One side of a bottle cradle's gate is locked by a part that the cellar hand pulls out without tools whenever a crate is unloaded. It passes through two clevises, 510 mm apart between centres, each 60 mm over its two 6 mm cheeks. Between the cheeks sits a gate lug 45 mm wide. All holes are 12.5 mm and in line. Each lug pulls across with 7.8 kN while the gate is clamped, and with nothing once it is eased. The part goes in from the cradle's open mouth; later the cradle tilts until that end points up. It must not fall through or rust in the damp. Allow for 240 a year.

One long pin locks both lugs in a single move. In the 12.5 mm holes I use 12 mm bar, which slides freely once the clamps are eased. Each lug loads it in double shear: 3.9 kN on 113 mm² is 35 MPa. Between cheek and lug it bends over about 4.5 mm, which adds some 104 MPa. S355 bright bar carries both.

The shank is 585 long: 570 over the two clevises and 15 to show at the far end that it is home. A head 22 across and 8 high stops it on the first clevis and gives the fingers a grip. Since it enters from the mouth, tilting only drops it further home, and it needs no clip.

The head is upset on the bar, so nothing is welded or turned. A 1 mm chamfer helps the tip find the holes, and zinc keeps it from rusting in.

The model, in FreeCAD:

```python
"""Gate pin. Drops through both clevises from the cradle's mouth, so that tilting only seats it; the clamp screws' force then locks it. Its head stands on z = 0."""

import FreeCAD as App
import Part
from FreeCAD import Vector

CRADLE_L = 1000
CLAMP_Y = (245, CRADLE_L - 245)
CLEVIS = (60, 40, 6)
GATE_PIN_D = 12
GATE_PIN_HEAD = (22, 8)
GATE_PIN_L = CLAMP_Y[1] - CLAMP_Y[0] + CLEVIS[0] + 15


def half_section(points):
    """A closed outline of (radius, z), to be revolved about z."""
    corners = [Vector(radius, 0, z) for radius, z in points]
    return Part.Face(Part.makePolygon(corners + corners[:1]))


r, (head_d, head_h) = GATE_PIN_D / 2, GATE_PIN_HEAD
section = half_section([(0, -GATE_PIN_L), (r - 1, -GATE_PIN_L), (r, 1 - GATE_PIN_L), (r, 0), (head_d / 2, 0), (head_d / 2, head_h), (0, head_h)])

result = section.revolve(Vector(0, 0, 0), Vector(0, 0, 1), 360)
Part.show(result)
```
